A pool robot has a flooded gear case on its left flank, and I need the cover for it. Measure x outward from the robot's middle, y rearward, z up from the pool floor, in mm. The chassis wall is at x 147, with its floor at z 30; the wheels start at x 172, but are hollow on this side from 15 to 80 mm off their axles, where screw heads can stand. The cover carries the outer ends of three shafts in bushes 10 mm outside, with flanges seated at x 163.5: at y ±71, z 82 and y −180, z 54. The gears' sideways load on one bush peaks at 270 N. Four 8.4 mm chassis bosses end at x 167, at y/z −150/74, −116/50, 114/58 and 178/78. The body above ends at z 92, with notches over axle bosses at y ±135, z 105, which are 19.5 mm wide there and open downward by 4° a side, and a water bulkhead at y −165 that must carry on downward. Expect sand, chlorine, sun and knocks. 40,000 a year.

This is a shallow tray in ASA: a 3 mm face from x 167 to 170, which leaves 2 mm to the wheels, and a rim that reaches back to the chassis wall. It is injection moulded, drafted from the face inward.

The bushes decide its accuracy. Each sits in a 15.5 mm boss with 6.5 mm of seat, so 270 N over 10 x 6.5 mm is about 4 MPa. Screw holes of 4.5 mm alone would let the shafts wander, so collars on the first and last hole fit the chassis bosses with 0.1 mm of play and locate the cover. Two round collars could bind: they sit 328 mm apart, where 0.1% more shrinkage in one moulding than in the other shifts them by 0.33 mm, and their play would take up only 0.1 mm. So only the first is round. The last is a slot of 8.5 x 9.5 mm, longer along y: it keeps the 0.1 mm of play in height, and leaves the boss 0.55 mm either way along y. The two rear screw holes are slots of 4.5 x 5.5 mm, also along y, so that their screws can follow.

Two tongues rise above z 92 and close the body's notches under the axle bosses. Their sides lean 4°, like the notches. A 2 mm rib at y −165 continues the bulkhead down to z 31. Round the front axle the face grows into part of a disc of 93 mm radius, cut off at the body's edge above and level with the chassis floor below, which shields the inside of that wheel.

The part in build123d (millimetres):

```python
"""Left side cover."""

import math
from functools import cache
from build123d import *

WHEEL_R, WHEELBASE = 105, 270
MODULE = 2
RING_TEETH = 85
PINION_TEETH = 17
BRUSH_ANGLE = 229  # bearing of the brush from the front axle, from +y toward +z
SHAFT_Z = 82  # height of the transmission shafts


def polar(r, angle, at=(0, 0)):
    return (at[0] + r * math.cos(math.radians(angle)), at[1] + r * math.sin(math.radians(angle)))


def tan(angle):
    return math.tan(math.radians(angle))


RING_CENTRES = MODULE * (RING_TEETH - PINION_TEETH) / 2
FRONT_AXLE, REAR_AXLE = (-WHEELBASE / 2, WHEEL_R), (WHEELBASE / 2, WHEEL_R)  # y, z
BRUSH_AXIS = polar(RING_CENTRES, BRUSH_ANGLE, FRONT_AXLE)
SHAFT_Y = WHEELBASE / 2 - math.sqrt(RING_CENTRES**2 - (WHEEL_R - SHAFT_Z) ** 2)
FRONT_SHAFT, REAR_SHAFT = (-SHAFT_Y, SHAFT_Z), (SHAFT_Y, SHAFT_Z)
WALL, DRAFT, LEAD = 3, 0.75, 0.5  # LEAD: the chamfer that leads into a bore
COVE = WALL / 2
SHUT_OFF = 4  # lean of the tongues' sides, like the body's notches
SCREW_CLEAR = 4.5
SCREW_BOSS = 8.4
SLOT = 1  # how much longer than wide the rear collar and screw holes are, for unequal shrinkage of cover and chassis
SPLIT_Z, SIDE_X = 92, 170  # seam between body and side covers, and the half width there
TAIL_Y = 236
GUARD_R = 93
OUTER_BUSH_X = 163.5
FLOOR_Z = 30
CHASSIS_X = 147
CHEEK = [(-217, SPLIT_Z), (-214, 62, 80), (-202, FLOOR_Z, 8)]
SKIRT = [(-150, FLOOR_Z, 200), (-20, 42, 200), (150, 43, 60), (TAIL_Y - 2, 79, 10)]  # lower edge of the side covers
COVER_SCREWS = [(-150, 74), (-116, 50), (114, 58), (178, 78)]
BULKHEAD_Y = -165
AXLE_SEAT = 9.75


def turned(*profile):
    """A solid of revolution about z through points r, z."""
    with BuildPart() as part:
        with BuildSketch(Plane.XZ):
            with BuildLine():
                Polyline(*profile, close=True)
            make_face()
        revolve(axis=Axis.Z)
    return part.part


def post(d, z0, z1, draft=DRAFT, at=(0, 0)):
    """A round post, d across at z0, that narrows toward z1 (or widens, if the draft is negative)."""
    return Pos(*at) * turned((0, z0), (d / 2, z0), (d / 2 - abs(z1 - z0) * tan(draft), z1), (0, z1))


def slot(d, z0, z1, draft=DRAFT):
    """Like a post, but longer along x by SLOT."""
    rings, a = [], SLOT / 2
    for z, r in ((z0, d / 2), (z1, d / 2 - abs(z1 - z0) * tan(draft))):
        right, left = Edge.make_three_point_arc((a, -r), (a + r, 0), (a, r)), Edge.make_three_point_arc((-a, r), (-a - r, 0), (-a, -r))
        rings.append(Pos(0, 0, z) * Wire([right, Edge.make_line((a, r), (-a, r)), left, Edge.make_line((-a, -r), (a, -r))]))
    return Solid.make_loft(rings, ruled=True)


def bore(d, z0, z1, leads=(LEAD, 0)):
    """A plain hole from z0 to z1, with a lead-in at its first end and perhaps at the other; with a negative lead, a chamfered pin."""
    r, way = d / 2, math.copysign(1, z1 - z0)
    first, last = ([(r + lead, z), (r, z + abs(lead) * inward)] if lead else [(r, z)] for lead, z, inward in zip(leads, (z0, z1), (way, -way)))
    return turned((0, z0), *first, *last[::-1], (0, z1))


def outline(points):
    """A closed wire through points u, v; a third number rounds that corner."""
    with BuildSketch() as sketch:
        with BuildLine():
            Polyline(*[p[:2] for p in points], close=True)
        make_face()
        for u, v, *radius in points:
            if radius:
                fillet(sketch.vertices().sort_by_distance((u, v, 0))[0], radius[0])
    return sketch.face().outer_wire()


def grown(wire, by):
    return wire.offset_2d(by, kind=Kind.INTERSECTION) if by else wire


def prism(wire, a, b, plane=Plane.XY, draft=0.0):
    """The wire drawn from a to b along the plane's normal; it narrows toward b by the draft."""
    if draft:
        return Solid.make_loft([plane.offset(a) * wire, plane.offset(b) * grown(wire, -abs(b - a) * tan(draft))], ruled=True)
    return Solid.extrude(plane.offset(a) * Face(wire), plane.z_dir * (b - a))


def domed(block, radius, end=-1, axis=Axis.Z):
    """The block with the edges of its top (or, with end 0, its bottom) rounded."""
    return block.fillet(radius, block.edges().group_by(axis)[end])


def across(points):
    """A half outline, completed on the other side of u = 0."""
    return [*points, *[(-p[0], *p[1:]) for p in reversed(points) if p[0]]]


def on_axis(side, x, axis, angle=0):
    """A place on a cross axis y, z: its z points outward on that side, its x at that bearing."""
    return Location(Plane((side * x, *axis), x_dir=(0, *polar(1, angle)), z_dir=(side, 0, 0)))


@cache
def make_left_cover():
    """Closes the gear case and carries the outer bushes."""
    inner = SIDE_X - WALL
    edge = outline([(CHEEK[0][0], SPLIT_Z + 20), *CHEEK[1:], *SKIRT, (TAIL_Y - 1, SPLIT_Z + 20)])
    with BuildPart() as cover:
        add(prism(edge, inner, CHASSIS_X, Plane.YZ, DRAFT))
        add(domed(prism(grown(edge, -2.6), inner, CHASSIS_X, Plane.YZ, -DRAFT), COVE, axis=Axis.X), mode=Mode.SUBTRACT)
        with BuildSketch(Plane.YZ.offset(inner)):
            add(Face(grown(edge, 0.6)))
            with Locations(FRONT_AXLE):
                Circle(GUARD_R)
            with Locations((0, FLOOR_Z - 0.6 - 20)):
                Rectangle(600, 40, mode=Mode.SUBTRACT)
        extrude(amount=WALL)
        add(prism(outline([(SPLIT_Z, inner), (SPLIT_Z, SIDE_X + 1), (250, SIDE_X + 1), (250, CHASSIS_X - 1), (SPLIT_Z - 0.3, CHASSIS_X - 1)]), -300, 300, Plane((0, 0, 0), x_dir=(0, 0, 1), z_dir=(0, 1, 0))), mode=Mode.SUBTRACT)
        add(prism(outline([(BULKHEAD_Y + way, z) for way, z in ((-1, FLOOR_Z + 1), (1, FLOOR_Z + 1), (1, SPLIT_Z - 0.4), (-1, SPLIT_Z - 0.4))]), inner + 1, CHASSIS_X + 0.3, Plane.YZ, DRAFT))  # goes on from the bulkhead
        for y, z in (FRONT_AXLE, REAR_AXLE):  # tongues that close the body's notches
            tongue = outline(across([(AXLE_SEAT - 0.3 + (z - w) * tan(SHUT_OFF), w) for w in (SPLIT_Z - 1, z - 5.5)]))
            add(prism(Pos(y, 0) * tongue, inner, SIDE_X, Plane.YZ) - on_axis(1, 0, (y, z)) * post(2 * AXLE_SEAT, inner - 1, SIDE_X + 1, 0))
        for at in (FRONT_SHAFT, REAR_SHAFT, BRUSH_AXIS):
            add(on_axis(1, 0, at) * post(15.5, inner + 1, OUTER_BUSH_X))
            add(on_axis(1, 0, at) * bore(10, OUTER_BUSH_X, SIDE_X), mode=Mode.SUBTRACT)
        for at, shape in ((COVER_SCREWS[0], post), (COVER_SCREWS[-1], slot)):  # collars that locate it on two bosses, the last one free along y
            add(on_axis(1, 0, at) * (shape(SCREW_BOSS + 3.6, inner, inner - 2.5) - shape(SCREW_BOSS + 0.1, inner, inner - 2.5, -4)))
        add([on_axis(1, 0, at) * shape(SCREW_CLEAR, inner, SIDE_X, 0) for at, shape in zip(COVER_SCREWS, (post, post, slot, slot))], mode=Mode.SUBTRACT)
    return cover.part


result = make_left_cover()
```
